A tracked robot's sprocket shaft leaves the hull through a bearing housing. This cover closes the housing's outer end and keeps out water and mud.

Datum: the housing's end face, z outward, in mm.

- Housing: 84 outside, with four M5 threads on a 73 circle.
- Outer bearing: its 62 diameter outer ring lies flush with z 0 and must not move outward under 1 kN.
- That ring's inside diameter is 46.1.
- A rotating hub of 45 diameter passes through at 100 rpm.
- Shaft seal: bought, 45 × 58 × 7, replaceable from outside once the hub is off.
- The hub widens to 96 diameter at z 16; cover and screw heads must stay short of it.
- 200 wanted each year.

One ring does two jobs: it holds the bearing and carries the seal. It is turned from 6061 bar, 84 mm outside to match the housing and 10 mm thick, and then anodised against water.

The first 3 mm have a 54 mm bore. This lip overlaps the bearing's outer ring by 4 mm all round and stays clear of the turning hub. Under 1 kN each M5 screw carries 250 N.

The other 7 mm are bored to 58 H8 (58.00 to 58.05), measured after anodising. The seal is itself made oversize to grip a bore of that size, so a pocket of 57.9 would be 0.1 mm too tight. The pocket opens outward, so a worn seal can be changed with the cover in place. A 0.6 mm chamfer leads the seal in.

Metal on metal alone, water would creep in between the cover's face and the housing, and through the screw holes, to the bearing. So at assembly an unbroken, thin bead of anaerobic flange sealant goes on the face between the bearing's bore and the screw holes, where the 0.8 mm chamfer on the housing's bore leaves 2 mm of contact. This kind squeezes out until the metal meets, so the cover still bears on the bearing's ring. It cures slowly on anodised metal, so the face is first wiped with its activator.

Between the pocket and the 5.5 mm screw holes 4.75 mm of metal is left. With button heads 2.75 mm high the assembly ends at 12.75, so the hub's flange turns 3.25 mm clear.

CAD program (CadQuery, mm):

```python
"""Seal cover."""

import cadquery as cq

COVER_PCD = 73
CLEAR = {3: 3.4, 4: 4.5, 5: 5.5, 6: 6.6, 8: 9, 10: 11, 12: 12.5, 16: 16.5, 22: 22.5}


# At assembly the face at z = 0 gets a bead of anaerobic flange sealant inside the screw holes
part = (
    cq.Workplane("XY")
    .circle(84 / 2)
    .extrude(10)
    .edges("%CIRCLE")
    .chamfer(0.5)
    .faces(">Z")
    .workplane()
    .cboreHole(54, 58, 10 - 3)  # the seal's pocket is 58 H8 after anodising
)
part = part.faces("<Z").edges(cq.selectors.RadiusNthSelector(0)).chamfer(0.4)
part = part.faces(">Z").edges(cq.selectors.RadiusNthSelector(0)).chamfer(0.6)
part = part.faces(">Z").workplane().polarArray(COVER_PCD / 2, 0, 360, 4).hole(CLEAR[5])

result = part
```
